Two folding blades have to be carried on top of each drone motor, which turns at up to 4700 rpm with 1.2 N m. From the motor's axis, the flat top of its bell offers M3 threads 10.5 mm to either side and a 12 mm shaft head that stands 2 mm proud. The blades pivot 22 mm to either side on 6 mm bores; each root is 16 mm across and needs 6 mm of height with its washers, and a separate bar is screwed down over both pivots with M3 screws. A blade weighs 22 g, with its mass about 130 mm from the axis. Yearly need: 240, for use over salt water.

At 4700 rpm (492 rad/s) each blade pulls outward with 0.022 x 492² x 0.13 = 0.7 kN, so strength and balance decide this part. It is milled from 7075-T6 and anodised against the salt, with posts and centre hole cut in one clamping so that both blades stand equally far from the axis.

The 12 mm hole centres it on the shaft head. Two posts, 5.96 mm across and 6 mm high, pass through the blade roots. The bar clamps hard on their ends, so tightening its screws doesn't pinch the blades. The bar's screw holes have play, and only friction holds it sideways, so a post is reckoned as held at its foot alone. Its section of about 21 mm² then takes 33 MPa in shear, and the pull, 3 mm above the foot, bends it with 700 x 3 / 19 mm³ = 110 MPa. 7075-T6 yields at about 500 MPa.

The base is 5.5 mm thick. That sinks the heads of the two motor screws flush in 6 mm counterbores and leaves 2.5 mm under them. The outline tapers from 11 mm radius at the hub to 6.5 mm round the posts, to save weight.

The part in CadQuery (millimetres):

```python
"""Propeller adapter. The screws clamp the top bar hard on the posts; a wave washer gives each blade its friction."""

from math import acos, cos, sin
import cadquery as cq

SHAFT_HEAD_D = 12
ADAPTER_T, ADAPTER_R, ADAPTER_END_R, ADAPTER_SCREW_Y, ADAPTER_SEAT = 5.5, 11, 6.5, 10.5, 2.5
POST_Y = 22
POST_D = 6
BLADE_STACK = 6
LEAD_IN = 0.5
CLEAR = {2: 2.4, 2.2: 2.5, 2.5: 2.9, 2.9: 3.3, 3: 3.4, 4: 4.5}


def adapter_outline():
    """A circle at the origin, one at each post, and their tangents."""
    lean = acos((ADAPTER_R - ADAPTER_END_R) / POST_Y)
    head_x, head_y = ADAPTER_R * sin(lean), ADAPTER_R * cos(lean)
    tail_x, tail_y = ADAPTER_END_R * sin(lean), POST_Y + ADAPTER_END_R * cos(lean)
    end_y = POST_Y + ADAPTER_END_R
    return (
        cq.Workplane("XY")
        .moveTo(head_x, -head_y)
        .threePointArc((ADAPTER_R, 0), (head_x, head_y))
        .lineTo(tail_x, tail_y)
        .threePointArc((0, end_y), (-tail_x, tail_y))
        .lineTo(-head_x, head_y)
        .threePointArc((-ADAPTER_R, 0), (-head_x, -head_y))
        .lineTo(-tail_x, -tail_y)
        .threePointArc((0, -end_y), (tail_x, -tail_y))
        .close()
    )


posts = [(0, side * POST_Y) for side in (1, -1)]
screws = [(0, side * ADAPTER_SCREW_Y) for side in (1, -1)]

result = (
    adapter_outline()
    .extrude(ADAPTER_T)
    .faces(">Z").workplane(origin=(0, 0, ADAPTER_T))
    .hole(SHAFT_HEAD_D)
    .faces("<Z").edges(cq.selectors.RadiusNthSelector(0))
    .chamfer(LEAD_IN)
    .faces(">Z").workplane(origin=(0, 0, ADAPTER_T))
    .pushPoints(screws)
    .cboreHole(CLEAR[3], 6, ADAPTER_T - ADAPTER_SEAT)
    .faces(">Z").workplane(origin=(0, 0, ADAPTER_T))
    .pushPoints(posts)
    .circle((POST_D - 0.04) / 2)
    .extrude(BLADE_STACK)
    .faces("<Z").workplane(origin=(0, 0, 0))
    .pushPoints(posts)
    .hole(3)
)
```
